A motor's drive board, 56 mm across, is screwed up against the flat aluminium roof of its pod, which must carry off the board's heat but stay insulated from its 25 V. This part fills the joint, inside a drum of 58.8 mm bore. From the motor's axis, M2.5 studs pass at (11, ±22) and (-17.5, ±17.5) mm; they are screwed into the roof through board and pad, once both are in. Three 3 mm motor leads pass at (-15, 0) and (-15, ±8.5), through 4.4 mm holes in the roof, which are lined with nylon bushes. The ends of two supply leads stand up from the board at (-11.5, ±18.5), into roof recesses 7 mm across. Service runs from -20 to 45 °C outdoors, with 1,800 needed a year.

The joint has to pass heat and block current, and the board and roof are never perfectly flat. A soft silicone sheet does all three. It is cut on a steel-rule die, which makes the outline and all nine holes in one stroke.

Resistance to heat grows with thickness, so the pad is only 0.3 mm thick. It is 56.4 mm across, 0.2 mm beyond the board all round, so with both centred the board's rim does not face the bare roof, and it still drops freely into the drum.

The stud holes are 3 mm, which leaves the pad 0.25 mm of play each way. The studs come after the board, so they cannot locate the pad while it goes in: it is threaded over the motor leads, and its stud holes are lined up with the roof's by eye. The motor leads get 4 mm holes, smaller than the roof's 4.4 mm, so with the pad centred silicone covers the metal edge by 0.2 mm. At the end of its play up to 0.05 mm of the edge lies bare, and there the nylon bush keeps the lead off the metal. The supply leads get 5 mm holes: wide enough for their soldered ends, and a millimetre inside the rim of each recess.

CAD program (CadQuery, mm):

```python
"""Thermal pad."""

import cadquery as cq

POD_POSTS = [(11, 22), (-17.5, 17.5), (-17.5, -17.5), (11, -22)]
PHASE_HOLES = [(-15, -8.5), (-15, 0), (-15, 8.5)]
DRIVE_D = 56
PAD_T = 0.3
DRIVE_SUPPLY = [(-11.5, 18.5), (-11.5, -18.5)]

PAD_D, PAD_HOLES = DRIVE_D + 0.4, [(POD_POSTS, 3), (PHASE_HOLES, 4), (DRIVE_SUPPLY, 5)]

pad = cq.Workplane("XY").circle(PAD_D / 2).extrude(PAD_T)
for points, d in PAD_HOLES:
    # One hole at a time, as the supply holes run into the post holes
    for at in points:
        pad = pad.cut(cq.Workplane("XY").moveTo(*at).circle(d / 2).extrude(PAD_T))

result = pad
```
